A suction cup's stem slides in a bronze guide, and the guide has to sit firmly in a thin-walled steel bar. Design the piece that joins the two.

The bar is 40 mm wide and 25 mm deep, with 1.5 mm walls and a 24 mm hole straight through both faces. Taking the front face as datum, the guide is pressed in from there. It is 18.04 mm outside, and its 24 mm flange rests on the front. At the back, 25 mm away, a coil spring 21 mm outside and 17.8 mm inside stands round the guide's thinner tail and needs a flat seat.

The stem pushes sideways with 60 N, 49 mm in front of the bar. The guide must stand square to the bar to slide freely. We need 120 a year.

A 1.5 mm wall can't hold a press fit, so a turned sleeve goes right through the bar and is welded at both faces. The side load puts 60 N x 49 mm = 2.9 N m on it. Two walls 25 mm apart take this as a couple of about 120 N.

S355 welds readily to the bar. The outside is 23.9 mm, an easy fit in the 24 mm hole, and the finished wall of almost 3 mm stands up to the pressing.

It is 25 mm long, exactly the bar's depth, and its welds are dressed flush. In front the guide's flange then lies flat. At the back the end face is the spring's seat, so the bore has no chamfer there. A 0.5 mm lead-in at the front starts the guide. Welding shrinks and tilts the bore, and a reamer alone would follow the tilt. A bore turned to the finished 18 mm would leave no metal to true it, so the sleeve is turned with a plain 17 mm bore, which leaves 0.5 mm a side. Once welded, it is bored to 17.8 mm square to the bar's front, reamed to 18 mm and given its lead-in, all in one setting.

The part in CadQuery (millimetres):

```python
"""Cup sleeve."""

import cadquery as cq

BAR_H = 25
CUP_SLEEVE_D = 24
GUIDE_D = 18
TRUING = 1                           # left in the bore, to true it after welding


def make_cup_sleeve():
    """As turned; once welded in, it is bored and reamed to GUIDE_D and given its lead-in at z = 0."""
    bore = GUIDE_D - TRUING
    return cq.Workplane("XY").circle((CUP_SLEEVE_D - 0.1) / 2).circle(bore / 2).extrude(BAR_H)


result = make_cup_sleeve()
```
